Over the upright thruster of an underwater vehicle lies a round wire guard, which must not lift off its ledge when the jet blows upward; each of two holders takes 30 N. Each sits on an upright handle leg of painted stainless steel, 14 mm across, whose axis is 67 mm from the guard's centre, and should also steady that leg in the foam around it. The leg stands in a notch 21 mm wide, with a round end 78 mm from the guard's centre. The guard's flat rim runs from 53 to 57 mm radius, and its wire rings stand above it out to 50 mm; its cross wires lie 45 degrees to either side of the legs. The guard must come off with a hand tool. Yearly need: 200, in sea water.

One flat piece can do both jobs. It is a ring round the leg with a tongue toward the guard, cut by laser from 6 mm aluminium, with the bore and the thread drilled afterwards.

The ring is 20.4 mm across, which leaves 0.3 mm on each side in the notch, so the foam steadies the leg. Its 14.3 mm bore slides on the leg. The tongue reaches 13.5 mm from the leg's axis, to 53.5 mm from the guard's centre: it covers 3.5 mm of the rim and stays clear of the wires.

An M3 grub screw runs lengthwise through the tongue and locks on the leg, reached from the open space over the guard. Against the stainless leg and a stainless screw, bare aluminium would corrode in sea water and the thread would seize, so the clip is painted and the screw goes in with jointing paste. The leg's own paint matters as much: beside a bare leg, the clip would be eaten deep at every scratch. The 6 mm thickness leaves 1.5 mm above and below its thread. With 30 N on the rim, about 5 mm beyond the bore's edge, the tongue sees under 3 MPa.

The part in FreeCAD (millimetres):

```python
"""Guard clip. Sits on a leg of the handle and steadies it in the float's notch; its tongue keeps the guard on its ledge.
The origin is on the leg's axis, at the clip's underside, which lies on the guard's rim; +x points to the guard's centre"""

import FreeCAD as App
import Part
from FreeCAD import Vector

CLIP_D = 20.4
CLIP_BORE = 14.3
CLIP_T = 6
CLIP_TONGUE = (13.5, 10)
X = Vector(1, 0, 0)
Z = Vector(0, 0, 1)


def bore(d, depth, above=0.5):
    """Round hole from z = 0 down to depth, and up by above."""
    return Part.makeCylinder(d / 2, depth + above, Vector(0, 0, -depth))


CLIP_GRUB_AT = App.Placement(Vector(CLIP_TONGUE[0], 0, CLIP_T / 2), App.Rotation(Z, X))

reach, width = CLIP_TONGUE
clip = Part.makeCylinder(CLIP_D / 2, CLIP_T)
clip = clip.fuse(Part.makeBox(reach, width, CLIP_T, Vector(0, -width / 2, 0))).removeSplitter()

# The upright edges: the tongue's outer corners and its roots on the ring
corners = [e for e in clip.Edges if e.BoundBox.ZLength > CLIP_T / 2]
clip = clip.makeFillet(1.5, corners)

clip = clip.cut(bore(CLIP_BORE, 0, above=CLIP_T))
clip = clip.cut(bore(3, CLIP_TONGUE[0]).transformed(CLIP_GRUB_AT.toMatrix()))

result = clip
Part.show(result)
```
